An arch is needed over a drone's fuel cell, 60 a year, to support the thin upper shell and to hold the canopy's latch. Station y runs from the tail's tip, z from the hull's seam. At y 712 the shell is about 325 mm wide and 185 mm high, and takes one M3 screw on each side at z 14. Below, the keel's lips at z -20 have M3 nuts at x ±94, y 700. The cell is 160 mm wide, and its filter guides reach z 82.3. The latch turns on an M4 screw at the top of the shell, with a ball plunger of 4 x 10 mm 9 mm behind it. Gasket and wind pull up on the latch with up to 50 N, at the canopy's edge 25 mm ahead of the screw. A hydrogen sensor, 34 x 22 mm, must hang high in the bay beside the arch. The arch is lowered in from above, past joint strips that stand inside the seam.

The arch has to follow the shell and clear the cell, and it gathers three mountings. Sintered PA12 makes this in one piece. It is built with the arch lying in the layers, so that bending does not pull them apart.

The band is solid, 20 mm wide and 11 mm deep. A channel 8 mm wide, with a 2.5 mm web and 1.6 mm flanges, would be about 0.1 kg lighter and keep material at the edges, where bending needs it. But the 50 N act 25 mm ahead of the screw, and twist the arch with 1.25 N m, half to each side. With a torsion constant of 72 mm⁴ and a shear modulus of about 600 MPa, the open channel would turn by 0.8° per mm of its length beside the latch, and leave the load to the thin shell. The solid band has about 5800 mm⁴, and turns by 0.01° per mm. Each half is some 250 mm long down to its side screw. As it curves down, the twist becomes bending fore and aft: the twist counts over about 120 mm and gives 1.2°, and the bending over the other 130 mm gives 0.4°, at a modulus of about 1700 MPa. So the top tilts by about 1.6°, which is less than the 2° allowed for the latch. The width is added forward, to y 728, where 3 mm remain to the sill under the canopy's edge. A block at the top takes the latch's M4 insert and the bonded ball plunger.

Feet 6 mm thick reach back to the nuts at y 700. The arch's outside is cut back near the seam, so that it passes the joint strips on its way down. A 2.5 mm plate beside the band carries the sensor at z 106.

The part in CadQuery (millimetres):

```python
"""Deck former. Arches over the front fuel cell; it carries the latch and its detent, and on a plate the gas bay's hydrogen sensor."""

import math
import cadquery as cq

GLUE = 0.1  # bond line
PLAY = 0.2  # half the gap above the joint strips
CLEAR = {3: 3.4, 4: 4.5, 5: 5.5}  # clearance holes, ISO 273
INSERT_LENGTH = {3: 5, 4: 6, 5: 7}
LENGTH, BELLY, SKIN = 1376, 116, 0.8
FLAT_FROM, FLAT_TO = 262, 1104  # the flat floor of the belly
HULL = [  # station, half width at the chine, height, depth, half width of the floor
    (0, 0, 0, 0, 0),
    (28, 61, 18, 44, 38),
    (96, 98, 37, 79, 64),
    (190, 120, 61, 104, 86),
    (FLAT_FROM, 132, 81, BELLY, 99),
    (385, 146, 113, BELLY, 107),
    (580, 161, 158, BELLY, 114),
    (785, 163, 196, BELLY, 114),
    (990, 154, 215, BELLY, 108),
    (FLAT_TO, 144, 212, BELLY, 100),
    (1190, 133, 200, 106, 90),
    (1280, 116, 170, 80, 76),
    (1349, 81, 108, 44, 52),
    (LENGTH, 0, 0, 0, 0),
]
CROWN_FLANK, CROWN_TOP, TUMBLEHOME, BILGE = 0.82, 0.7, 0.08, 0.12  # the section's shape, as parts of its sizes
SHELL_FIT, SEAM = 0.15, 0.2  # between the shells and the formers, and between both shells
DETENT_AT = 9
DETENT_D = 4
DETENT_LENGTH = 10
LAP = 1.5
LAP_TOP = 7
LAP_LEAN = 1.6
KEEL_HALF = 84
KEEL_TOP = -20
LIP_EDGE = 102
LIP_SCREW = 94
FORMER, FORMER_BAND, ARCH_WIDTH, FOOT, FOOT_REACH = 8, 11, 20, 6, 16  # the arch starts half of FORMER behind its side screws
DECK_FORMER_AT = 712
SHELL_SCREW_HEIGHT = 14
WALL = 2.5
BAY_SENSOR_AT = (100, 106)
SECTIONS = [DECK_FORMER_AT + step for step in range(-40, 41, 10)]  # stations that the hull is lofted through


def block(xs, ys, zs):
    sizes = [abs(b - a) for a, b in (xs, ys, zs)]
    return cq.Workplane("XY", origin=(min(xs), min(ys), min(zs))).box(*sizes, centered=False)


def slopes_of(rows):
    """At each row, the slopes of smooth curves through the rows that never overshoot them."""
    spans = [b[0] - a[0] for a, b in zip(rows, rows[1:])]
    rates = [[(v - u) / h for u, v in zip(a[1:], b[1:])] for a, b, h in zip(rows, rows[1:], spans)]
    between = [[3 * (g + h) / ((2 * h + g) / p + (h + 2 * g) / q) if p * q > 0 else 0 for p, q in zip(a, b)] for a, b, g, h in zip(rates, rates[1:], spans, spans[1:])]
    return [rates[0], *between, rates[-1]]


def faired(rows, slopes, x):
    """The values at x on the curves through the rows with these slopes."""
    k = max(i for i, row in enumerate(rows[:-1]) if row[0] <= x)
    h = rows[k + 1][0] - rows[k][0]
    t = (x - rows[k][0]) / h
    return [(1 + 2 * t) * (1 - t) ** 2 * a + t * (1 - t) ** 2 * h * p + t * t * (3 - 2 * t) * b + t * t * (t - 1) * h * q
            for a, b, p, q in zip(rows[k][1:], rows[k + 1][1:], slopes[k], slopes[k + 1])]


def hull_rows(inset):
    """The rows of the hull, inset from its skin."""
    rows = [(inset, 0, 0, 0, 0)]
    for (y, half, height, depth, floor), slopes in zip(HULL[1:-1], slopes_of(HULL)[1:]):
        side, up, down, edge = (inset * math.hypot(1, slope) for slope in slopes)
        lean = (half - floor) / depth
        rows.append((y, half - side * math.hypot(1, lean / 2), height - up, depth - down, floor - edge * math.hypot(1, lean) + down * lean))
    return [*rows, (LENGTH - inset, 0, 0, 0, 0)]


def hull_row(station, inset=0):
    return faired(hull_rows(inset), slopes_of(HULL), station)


def crown(half, height, depth, floor):
    """The section above the chine: the control points of one arch."""
    right = [(half, 0), (half - TUMBLEHOME * height, CROWN_FLANK * height), (CROWN_TOP * half, (1.6 - CROWN_FLANK / 2) * height)]
    return right + [(-x, z) for x, z in right[::-1]]


def blend(points, parameters):
    """De Casteljau's steps, each with its own parameter; equal ones give a point of the curve."""
    for t in parameters:
        points = [tuple((1 - t) * u + t * v for u, v in zip(a, b)) for a, b in zip(points, points[1:])]
    return points[0]


def extended(points, reach=0.04):
    """The control points of the same curve, carried on past both ends."""
    degree = len(points) - 1
    return [blend(points, [-reach] * (degree - k) + [1 + reach] * k) for k in range(degree + 1)]


def under_crown(inset):
    """The solid under the crown; its flanks run on to below the top of the keel."""
    wires = [cq.Workplane("XZ", origin=(0, y, 0)).bezier(extended(crown(*hull_row(y, inset)))).close().val() for y in SECTIONS]
    return cq.Workplane(obj=cq.Solid.makeLoft(wires))


def between_sides(inset):
    """The solid between the sloping sides of the belly, which run on to above the laps."""
    wires = []
    for y in SECTIONS:
        half, height, depth, floor = hull_row(y, inset)
        chine, corner = (half, 0), (floor + BILGE * (half - floor), (BILGE - 1) * depth)
        top = blend([chine, corner], [-0.2])
        points = [top, corner, (-corner[0], corner[1]), (-top[0], top[1])]
        wires.append(cq.Workplane("XZ", origin=(0, y, 0)).polyline(points).close().val())
    return cq.Workplane(obj=cq.Solid.makeLoft(wires))


def skin_point(station, t):
    x, z = blend(crown(*hull_row(station)), [t] * 5)
    return cq.Vector(x, station, z + SEAM)


def skin_place(station, t):
    """A plane on the upper shell, at a parameter of its arch; z is square to the skin."""
    step = 0.001
    across = skin_point(station, t - step) - skin_point(station, t + step)
    along = skin_point(station + step, t) - skin_point(station - step, t)
    return cq.Plane(skin_point(station, t), across, across.cross(along))


def shell_screw_place(station):
    """On the right flank, at the height of the shell's screws."""
    low, high = 0, 0.5
    for _ in range(50):
        middle = (low + high) / 2
        if skin_point(station, middle).z < SHELL_SCREW_HEIGHT:
            low = middle
        else:
            high = middle
    return skin_place(station, low)


def insert_hole(place, thread):
    """A hole for an insert, sunk to the face of the former."""
    depth = INSERT_LENGTH[thread] + 2
    return cq.Workplane(place).workplane(offset=-SKIN - SHELL_FIT - depth).circle((thread + 1) / 2).extrude(depth + 1)


def room(inset=SHELL_FIT):
    """What the formers may fill."""
    return under_crown(SKIN + inset).translate((0, 0, SEAM))


def lap_relief(start, end):
    """What a former leaves free for the laps, so that it passes them from above."""
    inset = SKIN + GLUE + LAP + LAP_LEAN
    inside = under_crown(inset).intersect(between_sides(inset), clean=False)
    return block((-200, 200), (start, end), (KEEL_TOP - 1, LAP_TOP + 2 * PLAY)).cut(inside)


def opening(station, band):
    """The space inside a former's band, above its feet."""
    rows = hull_rows(SKIN + band)
    arch = crown(*faired(rows, slopes_of(rows), station))
    foot = arch[0][0] - 9
    return (
        cq.Workplane("XZ", origin=(0, station, 0))
        .bezier(arch)
        .lineTo(-foot, KEEL_TOP + FOOT)
        .lineTo(foot, KEEL_TOP + FOOT)
        .close()
        .extrude(ARCH_WIDTH, both=True)
    )


def former_arch(station):
    """A band under the upper shell, down to the keel's lips; it is solid and wide, as the latch's pull twists it."""
    aft = station - FORMER / 2
    start, end = station - ARCH_WIDTH, station + ARCH_WIDTH
    return (
        block((-200, 200), (aft, aft + ARCH_WIDTH), (KEEL_TOP, 250))
        .intersect(room())
        .cut(opening(station, FORMER_BAND))
        .cut(block((-KEEL_HALF - 2, KEEL_HALF + 2), (start, end), (KEEL_TOP, 0)))
        .cut(lap_relief(start, end))
    )


latch, (x, z), aft = skin_place(DECK_FORMER_AT, 0.5), BAY_SENSOR_AT, DECK_FORMER_AT - FORMER / 2

latch_block = (
    cq.Workplane(latch)
    .workplane(offset=-DETENT_LENGTH - 2)
    .center(0, -DETENT_AT - 5)
    .box(16, DETENT_AT + 12, DETENT_LENGTH + 2, centered=(True, False, False))
)
sensor_plate = block((x - 18, 200), (aft, aft + WALL), (z - 12, 200))
former = latch_block.union(sensor_plate).intersect(room()).union(former_arch(DECK_FORMER_AT))

for side in (1, -1):
    former = former.union(block((side * (KEEL_HALF + 2), side * (LIP_EDGE + 4)), (aft - FOOT_REACH, DECK_FORMER_AT), (KEEL_TOP, KEEL_TOP + FOOT)))

shell_insert = insert_hole(shell_screw_place(DECK_FORMER_AT), 3)
lip_holes = (
    cq.Workplane("XY", origin=(0, aft - FOOT_REACH / 2, KEEL_TOP))
    .pushPoints([(-LIP_SCREW, 0), (LIP_SCREW, 0)])
    .circle(CLEAR[3] / 2)
    .extrude(FOOT)
)
detent_hole = (
    cq.Workplane(latch)
    .workplane(offset=-DETENT_LENGTH)
    .center(0, -DETENT_AT)
    .circle(DETENT_D / 2 + GLUE)
    .extrude(DETENT_LENGTH)
)
former = (
    former.cut(shell_insert)
    .cut(shell_insert.mirror("YZ"))
    .cut(lip_holes)
    .cut(insert_hole(latch, 4))
    .cut(detent_hole)
)

result = former
```
